- A floor robot tips back when its rear tank is full. This part holds the nose down: at least 0.21 kg, centred 131 mm from the robot's middle.
- It stands on two plastic posts, 46 mm apart, with flat tops about 10 mm across. Each top is 2.5 mm thick and has a 3.4 mm hole, reached from below.
- Datum: midway between the posts, on their tops. Room: 42 mm to each end along the posts' line, 11 mm to each side. A circuit board lies 22 mm above.
- Shock in the post: 40 g in any direction.
- Indoor air, with damp from mopping.
- Needed: 100,000 a year, as cheap as possible, since nobody sees it.

Only mass counts here, and the room is about 84 × 22 × 22 mm. Steel fits easily: a bar 75 × 20 × 20 weighs 0.234 kg. Aluminium of that size would weigh 0.08.

A square bar needs no shaping beyond a saw cut, so I take stock S235 and cut it to length. Zinc plating keeps off rust from the damp.

Two M3 threads, 46 apart, go into the underside. An 8 mm screw passes 2.5 mm of post and enters the bar by 5.5, so 7 mm of thread is enough. The drill goes on to 9.5 to leave room for the tap.

At 40 g straight up the bar pulls with 0.234 × 392 = 92 N, or 46 N a screw. Under a 5.6 mm head round a 3.4 mm hole that is 46 / 15.5 = 3 MPa on the plastic. A shock across the bar is worse: its centre lies 10 mm above the posts, and it tips over their edges, 5 mm from the screws. Each screw then holds about 46 × 10 / 5 = 92 N, and the plastic bears 92 / 15.5 = 6 MPa. A housing plastic such as ABS yields at about 40, so the posts' tops hold.

CAD program (build123d, mm):

```python
"""Trim weight."""

from build123d import *

WEIGHT_SIZE = (75, 20, 20)
WEIGHT_SCREW = 23
WEIGHT_THREAD = 3
WEIGHT_TAPPED = 7
WEIGHT_DRILLED = 9.5


def poly(*points):
    turn = sum(a[0] * b[1] - b[0] * a[1] for a, b in zip(points, points[1:] + points[:1]))
    with BuildSketch() as s:
        Polygon(*(points if turn > 0 else points[::-1]), align=None)
    return s.sketch


def turned(*profile, at=(0, 0), start=0, arc=360, on=Plane.XY):
    """A profile of (radius, height) revolved about an upright axis."""
    return Solid.revolve(poly(*profile).face().moved(Plane.XZ.location), arc, Axis.Z).moved(on.location * Pos(*at, 0) * Rot(0, 0, start))


def cut(*solids):
    add(list(solids), mode=Mode.SUBTRACT)


BOTH = (1, -1)

with BuildPart() as p:
    Box(*WEIGHT_SIZE, align=(Align.CENTER, Align.CENTER, Align.MIN))
    tap = WEIGHT_THREAD / 2 - 0.25
    cut(*[turned((0, 0), (WEIGHT_THREAD / 2, 0), (WEIGHT_THREAD / 2, WEIGHT_TAPPED), (tap, WEIGHT_TAPPED), (tap, WEIGHT_DRILLED), (0, WEIGHT_DRILLED + 0.6 * tap), at=(s * WEIGHT_SCREW, 0)) for s in BOTH])

result = p.part
```
